- This is the fixed foot of a six-axis arm; the first joint stands on it and the supply cable enters through it.
- Datum: underside and centre, cable at 0°.
- Below: four M8 screws on a 132 mm circle at 45°, 135°, 225° and 315°; two 8 mm dowels on that circle at 60° and 300°, standing 5 mm proud.
- Above, at 21.35 mm: the joint's 115 mm flange with a 90.9 mm spigot, 2 mm deep. Ten M4 screws on a 102 mm circle stand in two groups of five, 30° apart, with 60° between groups. One gap takes a 3 mm guide pin, the other a 2 mm grease hole at 48.5 mm radius, fed from outside by an M3 plug. The pattern may be turned.
- Cable: M16 × 1.5 gland with 8 mm of thread and a body 22 mm across its corners, which lies over the 220 mm mounting plate under the foot; wires need a slack turn of 32 mm radius inside. One M3 earth screw.
- Load: 150 N m overturning and 150 N m twist.
- 3,000 a year.

Height is the difficulty: a 16 mm gland thread has to fit into 21.35 mm without meeting the joint's screws. I put its axis 11 mm up, which just keeps the gland's body off the mounting plate, and leaves 3 mm of metal under the thread and 2.35 above. Then I turn the screw pattern by 75°, so that the nearest two M4 holes stand 15° either side of the gland and clear it by about 3 mm.

The part is turned from 6061 and then milled. A 91 mm bore down to a 3.5 mm floor locates the joint's spigot and gives the wires their slack turn. The gland seats on a flat milled 57 mm from the centre. The joint's flange overhangs that seat by 0.5 mm, so the gland must be tightened until its hexagon, 19 mm across flats, has a flat on top, at 20.5 mm; a corner there would reach 22 mm and keep the flange off its face.

Outside, the foot is 149 mm across and milled down to 7 mm, so the M8 heads sit flat. A gusset is left over each dowel, whose hole is blind and 5.5 mm deep. At 150 N m the worst M8 sees 4 × 150 / (4 × 0.132) = 1.1 kN.

The part in build123d (millimetres):

```python
"""Base plate."""

import functools
import math
from types import SimpleNamespace
from build123d import *

SHOULDER_HEIGHT = 89.2
LARGE = SimpleNamespace(
    name="Large", r=58.5, port_r=57.5, out=67.85, port=68, end=-60, rim_z=45, slope=15, blend=24, wall=3.2,
    top=71, crown_r=55, crown_fillet=10,
    m=4, bolt_d=102, flange_t=3, pilot_d=91, twist=10, port_angles=(30, 60, 90, 120, 150, 210, 240, 270, 300, 330),
    gear_d=110, gear_bolts=12, gear_screw=30, spline_d=85, spline_bolt_d=77, spline_screw=20, pitch_d=63.5,
    spline_z=-58, spline_w=10, race_d=90, race_w=19.5, brim_t=3.5, wave_w=12, web_t=4,
    shaft_d=30, shaft_bore=22, track_d=28, cam_d=26, journal_d=27, bearing_d=42, bearing_w=7, seal_w=7, groove_d=25.6, clip_w=3.2, clip_t=1.2,
    foot_d=25, foot_seal_d=32, foot_seal_w=4, tube_d=17, tube_bore=14, tube_bearing_d=23,
    stator_d=85, stator_z=-13.5, stack=23, winding=5.5, stator_rim=2.2, gap_d=63, rotor_bore=36, can_top=19.5,
    plate_t=3.5, spigot=3, star_r=31.5, clutch_gap=2.2, clutch_turns=4, clutch_t=0.46, notch_w=26, lead_r=36,
    post_r=49, post_angles=(45, 135, 225, 315), board_post=20, board_r=53.5, board_notch=(44, -6, 10), reader_angle=180,
    motor_plug=33, power_plug=(38, 17), bus_plug=(45.5, 17), grip=(48, 6.5), grip_hole=8, grip_d=11, grip_slot=4.2,
    bundle=4.3, loop_r=28, duct_exit=30)
SMALL = SimpleNamespace(
    name="Small", r=38, port_r=37.5, out=47.15, port=47.5, end=-40.5, rim_z=24.5, slope=22, blend=16, wall=2.4,
    top=54, crown_r=35, crown_fillet=10,
    m=3, bolt_d=64, flange_t=2.5, pilot_d=54, twist=13, port_angles=(36, 72, 108, 144, 216, 252, 288, 324),
    gear_d=70, gear_bolts=6, gear_screw=20, spline_d=50, spline_bolt_d=44, spline_screw=16, pitch_d=35.5,
    spline_z=-40, spline_w=6, race_d=55, race_w=13.5, brim_t=2.5, wave_w=9, web_t=3,
    shaft_d=17, shaft_bore=12, track_d=16, cam_d=14.5, journal_d=15, bearing_d=26, bearing_w=5, seal_w=4, groove_d=14.3, clip_w=2.2, clip_t=1,
    foot_d=14, foot_seal_d=20, foot_seal_w=3, tube_d=10, tube_bore=8, tube_bearing_d=15,
    stator_d=50, stator_z=-10, stack=14, winding=4, stator_rim=1.6, gap_d=35, rotor_bore=20, can_top=11.5,
    plate_t=3, spigot=2.5, star_r=19, clutch_gap=0.9, clutch_turns=2, clutch_t=0.25, notch_w=18, lead_r=21,
    post_r=29, post_angles=(60, 180, 300), board_post=12, board_r=33.5, board_notch=(27, -4.3, 5.4), reader_angle=120,
    motor_plug=21.5, power_plug=(24.3, 12), bus_plug=(17.8, 10.2), grip=(30, 4.2), grip_hole=5.5, grip_d=7.5, grip_slot=2.4,
    bundle=2.9, loop_r=15, duct_exit=16)
GUIDE_D = 3
GUIDE_DEPTH = 4
TUBE_BEARING_W = 4
PRESS = 0.02
LEAD_IN = 0.4
STOCK = 0.4
PLUG_SETBACK = 4.25
PLUG_SEAT_D = 6
DUCT_D = 2
DUCT_L = 5
DUCT_WALL = 2
PLATE_POST = 10
CAP_POST = 6
BOARD_T, COVER_T = 1.6, 1.5
STAR_LIFT = 3.8
STAR_T = 1.5
DISC_LIFT = 3
BRACKET_H = 4.5
PITCHES = {2: 0.4, 2.5: 0.45, 3: 0.5, 4: 0.7, 6: 1, 8: 1.25, 16: 1.5}
HEX_HEADS = {3: (5.5, 2, 7, 0.5), 4: (7, 2.8, 9, 0.8)}  # across flats, height, washer, its thickness
for s in (LARGE, SMALL):
    s.race_z = s.spline_z + s.spline_w
    s.seat = s.race_z + s.race_w + s.brim_t  # the gear's brim lies here
    s.web_top = s.seat + s.web_t
    s.land_r = s.bolt_d / 2 - s.m - 1
    s.neck_z = s.web_top - s.bearing_w  # floor of the front bearing's seat
    s.seal_z = s.neck_z - 2 - s.seal_w
    s.hub_r = s.bearing_d / 2 + s.wall
    s.shoulder_d = s.bearing_d - 3
    s.can_r = s.stator_d / 2 + s.wall
    s.boss_top = s.seat + 3.5 * s.m
    s.thread_depth = 2.5 * s.m - 0.5
    s.coupling_screw = 4 * s.m - 4
    s.keyhole_d = HEX_HEADS[s.m][2] + 0.6
    s.duct_r = s.pilot_d / 2 + DUCT_WALL + DUCT_D / 2
    s.plug_depth = s.port_r - STOCK - s.duct_r - 2 * PITCHES[3]
    s.recess_d, s.recess_z = s.spline_bolt_d - 3 * s.m, -s.out
    s.pocket_z = s.spline_z - s.foot_seal_w  # floor of the inner seal's seat
    s.plate_z = s.can_top - s.spigot
    s.plate_top = s.can_top + s.plate_t
    s.plate_r = s.post_r + 4
    s.pin_r, s.coil_r = s.star_r + 1, s.star_r + 2
    s.star_z = s.plate_top + STAR_LIFT
    s.clip_z = s.star_z + STAR_T + s.clutch_gap
    s.hub_z = s.clip_z + s.clip_t + 0.3
    s.hub_d = s.journal_d + 6
    s.disc_bore = s.hub_d - 3
    s.board_z = s.plate_top + PLATE_POST
    s.board_top = s.board_z + BOARD_T
    s.disc_z = s.board_top + DISC_LIFT
    s.disc_r = s.hub_d / 2 + 4
    s.ring_z = s.board_top + BRACKET_H + 2
    s.tube_bearing_z = s.ring_z - 1 - TUBE_BEARING_W
    s.shaft_top = s.tube_bearing_z - 1
    s.reader_r = s.disc_r + 5
    s.cover_z = s.board_top + s.board_post
    s.cap_z = s.cover_z + COVER_T + CAP_POST
FOOT_D, FOOT_T, FOOT_BOLT_D, FOOT_HOLE, FOOT_DOWEL = 149, 7, 132, 8.5, 8
FOOT_H = SHOULDER_HEIGHT - LARGE.out
GUSSET_W, GUSSET_H = 14, 17
FOOT_FLOOR = 3.5
FOOT_ROOM_D = LARGE.pilot_d
EARTH_SCREW = (28, 28)
GLAND_Z = 11
GLAND_X = 57
GLAND_NOTCH = 30
GLAND_M = 16
GLAND_THREAD = 8
GLAND_TAP = GLAND_THREAD + 1.5 * PITCHES[GLAND_M]
BASE_CLOCK = 75  # turns the coupling's screws, guide pin and grease plug clear of the gland
UP = (Align.CENTER, Align.CENTER, Align.MIN)
DOWN = (Align.CENTER, Align.CENTER, Align.MAX)
TO_X = Rot(0, 90, 0)  # turns z into x


def ring_of(radius, angles, z=0):
    return [Rot(0, 0, angle) * Pos(radius, 0, z) for angle in angles]


def evenly(count):
    return [(k + 0.5) * 360 / count for k in range(count)]


def rise(angle, length):
    return length * math.tan(math.radians(angle))


def outline(*corners, plane=Plane.XZ):
    """A polygon; a third number chamfers that corner, or rounds it if it is negative."""
    with BuildSketch() as sketch:
        with BuildLine():
            Polyline(*[corner[:2] for corner in corners], close=True)
        make_face()
        for x, y, size in (corner for corner in corners if len(corner) == 3):
            vertex = sketch.vertices().sort_by_distance((x, y, 0))[0]
            chamfer(vertex, size) if size > 0 else fillet(vertex, -size)
    face = sketch.face()
    return plane * (face if face.normal_at().Z > 0 else -face)


def drill_depth(m, depth):
    return depth + 2 * PITCHES[m]


@functools.cache
def tapped(m, depth):
    """A blind thread from z = 0 downward, with the drilled hole under it."""
    core = (m - PITCHES[m]) / 2
    with BuildPart() as hole:
        revolve(outline((0, 0), (m / 2, 0), (m / 2, -depth), (core, -depth), (core, -drill_depth(m, depth)), (0, -drill_depth(m, depth) - rise(20, core))), Axis.Z)
    return hole.part


def guide_place(s, z=0):
    """On a port's face, in the gap between its two groups of screws."""
    return Pos(s.bolt_d / 2, 0, z)


def guide_hole():
    return Cylinder((GUIDE_D - PRESS) / 2, GUIDE_DEPTH, align=DOWN, mode=Mode.SUBTRACT)


def plug_place(s):
    """On a port's neck, opposite the guide pin; the port's face is z = 0."""
    return Pos(STOCK - s.port_r, 0, -PLUG_SETBACK) * Rot(0, -90, 0)


def duct_place(s, z=0):
    return Pos(-s.duct_r, 0, z)


def drilled(d, depth):
    """A blind hole from z = 0 downward; it begins in the air, for a slanted mouth."""
    with BuildPart() as hole:
        revolve(outline((0, d), (d / 2, d), (d / 2, -depth), (0, -depth - rise(31, d / 2))), Axis.Z)
    return hole.part


def grease_way(s):
    """The plug's blind hole, and the duct from its floor to the port's face."""
    with BuildPart() as holes:
        with Locations(plug_place(s)):
            Cylinder(PLUG_SEAT_D / 2, 2, align=UP)
            add(tapped(3, s.plug_depth))
        with Locations(duct_place(s)):
            add(drilled(DUCT_D, DUCT_L))
    return holes.part


def wire_notch(width, start, radius=4):
    with BuildSketch() as sketch:
        with Locations((start + 20, 0)):
            RectangleRounded(40, width, radius)
    return sketch.sketch


FOOT_BOLTS, FOOT_DOWELS = evenly(4), (60, 300)  # the cable leaves along +x
FOOT_PORT = Pos(0, 0, FOOT_H) * Rot(0, 0, BASE_CLOCK)  # the face that the base joint is coupled to
GLAND = Pos(GLAND_X, 0, GLAND_Z) * TO_X


def base_plate_section():
    s = LARGE
    return outline((0, 0), (FOOT_D / 2, 0, 0.5), (FOOT_D / 2, FOOT_T), (s.port_r + 1, GUSSET_H), (s.port_r + 1, GUSSET_H + 1), (s.port_r, GUSSET_H + 2), (s.port_r, FOOT_H, 0.3),
                   (FOOT_ROOM_D / 2, FOOT_H, LEAD_IN), (FOOT_ROOM_D / 2, FOOT_FLOOR, -1), (0, FOOT_FLOOR))


def foot_tracks():
    """The foot is flat all round, but for a gusset over each dowel."""
    width, gap = 20, math.degrees(math.asin((GUSSET_W / 2 + 6) / (LARGE.port_r + 11)))
    spans = ((FOOT_DOWELS[0] + gap, FOOT_DOWELS[1] - gap), (FOOT_DOWELS[1] + gap, FOOT_DOWELS[0] + 360 - gap))
    return LARGE.port_r + 1 + width / 2, width, spans


radius, width, spans = foot_tracks()
with BuildPart() as base:
    revolve(base_plate_section(), Axis.Z)
    with BuildSketch(Plane.XY.offset(FOOT_T)):
        for start, end in spans:
            with BuildLine(mode=Mode.PRIVATE) as track:
                CenterArc((0, 0), radius, start, end - start)
            SlotArc(track.wire(), width)
    extrude(amount=FOOT_H, mode=Mode.SUBTRACT)
    extrude(wire_notch(GLAND_NOTCH, GLAND_X, 5), FOOT_H, mode=Mode.SUBTRACT)
    with Locations(GLAND):  # the thread stops short of the room; its core hole comes out over the floor and under the pilot
        Cylinder(GLAND_M / 2, GLAND_TAP, align=DOWN, mode=Mode.SUBTRACT)
        Cylinder((GLAND_M - PITCHES[GLAND_M]) / 2, GLAND_X - FOOT_ROOM_D / 2 + 2, align=DOWN, mode=Mode.SUBTRACT)
    with Locations(*ring_of(FOOT_BOLT_D / 2, FOOT_BOLTS, FOOT_T)):
        Hole(FOOT_HOLE / 2)
    with Locations(*ring_of(FOOT_BOLT_D / 2, FOOT_DOWELS)):
        Cylinder((FOOT_DOWEL + PRESS) / 2, 5.5, align=UP, mode=Mode.SUBTRACT)
    with Locations(FOOT_PORT):
        with Locations(*ring_of(LARGE.bolt_d / 2, LARGE.port_angles)):
            add(tapped(LARGE.m, LARGE.thread_depth), mode=Mode.SUBTRACT)
        with Locations(guide_place(LARGE)):
            guide_hole()
        add(grease_way(LARGE), mode=Mode.SUBTRACT)
    with Locations((*EARTH_SCREW, FOOT_FLOOR)):
        Hole(1.5)

result = base.part
```
